The bell of a wall telephone hangs under its wooden desk. Its frame must hold everything in line and also join the two coil cores magnetically.

Datum: desk underside, midway between the gongs; y runs back, z down.
- Gong posts: 12 mm across, M4, at x = ±45, y = 0.
- Coil cores: 8 mm across, M4 in their rear ends, axes at x = ±14, z = 16. The rear ends seat at y = 94. The coils are 24 mm across.
- Rocker post: foot 8 mm across, M3, at x = 0, y = 44.8. It must shift 0.3 mm toward or away from the cores before it is tightened.
- Permanent magnet: an 18 x 4 mm bar behind the cores, on an M3 stud at x = 0, z = 13.
- The desk has recesses for screw heads above the gong posts and rocker post, and takes 3 mm wood screws.

The rocker strikes at about 20 Hz. Indoors, 2,000 a year.

The flux needs a soft iron path from core to core, so the frame is one piece of mild steel sheet, 1.9 mm thick, cut flat, bent once and zinc-plated. The coils come within 4 mm of the desk, which leaves them 2.1 mm clear of the plate.

The base is a T. A body 44 mm wide carries the rocker post, and arms 18 mm wide reach out 54 mm each side to the gongs. At the back a flange 21 mm high turns down, with its inner face at y = 94, for the cores and the magnet's stud. The inside bend radius equals the sheet thickness.

The holes for cores, gongs, stud and rocker post set the working gaps, so they are drilled after bending, which takes the bend's error out of them. The post's hole is 3.6 mm for an M3 screw and gives the 0.3 mm shift each way. Four 3.4 mm holes take the wood screws.

The part in CadQuery (millimetres):

```python
"""Yoke. Origin and z as in the brief, but y runs forward here, so the brief's y = 94 is y = -94."""

from math import radians, sqrt, tan
import cadquery as cq

GONG_X = 45
YOKE_T = 1.9
YOKE_W = 44
YOKE_Y = 94
YOKE_H = 21
CORE_X = 14
CORE_Z = 16
CORE_L = 43
ROCKER_BACK, SWING, POST_HOLE = 5, 1.5, 3.6
PIP_H = 0.8
ROCKER_Y = YOKE_Y - CORE_L - PIP_H - CORE_X * tan(radians(SWING)) - ROCKER_BACK
BOTH = (1, -1)
CORE_SCREWS = [(s * CORE_X, CORE_Z) for s in BOTH]
GONG_SCREWS = [(s * GONG_X, 0) for s in BOTH]
ROCKER_SCREWS = [(0, -ROCKER_Y)]
YOKE_SCREWS = [(20, 0), (-20, 0), (14, -32), (-14, -32)]
POLARISER_NUT = (0, 13)


def yoke_blank(rear):
    """The flat of the yoke, back to rear."""
    return (
        cq.Workplane("XY")
        .polyline([
            (-GONG_X - 9, 9), (-GONG_X - 9, -9), (-YOKE_W / 2, -9), (-YOKE_W / 2, -rear),
            (YOKE_W / 2, -rear), (YOKE_W / 2, -9), (GONG_X + 9, -9), (GONG_X + 9, 9),
        ])
        .close()
        .extrude(YOKE_T)
        .edges("|Z")
        .filter(lambda e: e.Center().y > -10)
        .fillet(6)
    )


bend = YOKE_Y - YOKE_T
diagonal = sqrt(0.5)

# The upright and its bend, drawn from the side
upright = (
    cq.Workplane("YZ")
    .moveTo(-bend, 0)
    .threePointArc(
        (-bend - 2 * YOKE_T * diagonal, 2 * YOKE_T * (1 - diagonal)),
        (-YOKE_Y - YOKE_T, 2 * YOKE_T),
    )
    .lineTo(-YOKE_Y - YOKE_T, YOKE_H)
    .lineTo(-YOKE_Y, YOKE_H)
    .lineTo(-YOKE_Y, 2 * YOKE_T)
    .threePointArc(
        (-bend - YOKE_T * diagonal, YOKE_T * (2 - diagonal)),
        (-bend, YOKE_T),
    )
    .close()
    .extrude(YOKE_W / 2, both=True)
)

flat_holes = (
    cq.Workplane("XY")
    .pushPoints(YOKE_SCREWS).circle(3.4 / 2).extrude(YOKE_T)
    .pushPoints(GONG_SCREWS).circle(4.2 / 2).extrude(YOKE_T)
    .pushPoints(ROCKER_SCREWS).circle(POST_HOLE / 2).extrude(YOKE_T)  # the post shifts in it, to set the rocker's stroke
)

upright_holes = (
    cq.Workplane("XZ", origin=(0, -YOKE_Y, 0))
    .pushPoints(CORE_SCREWS).circle(4.2 / 2).extrude(YOKE_T)
    .pushPoints([POLARISER_NUT]).circle(3 / 2).extrude(YOKE_T)
)

yoke = yoke_blank(bend).union(upright).cut(flat_holes).cut(upright_holes)

result = yoke
```
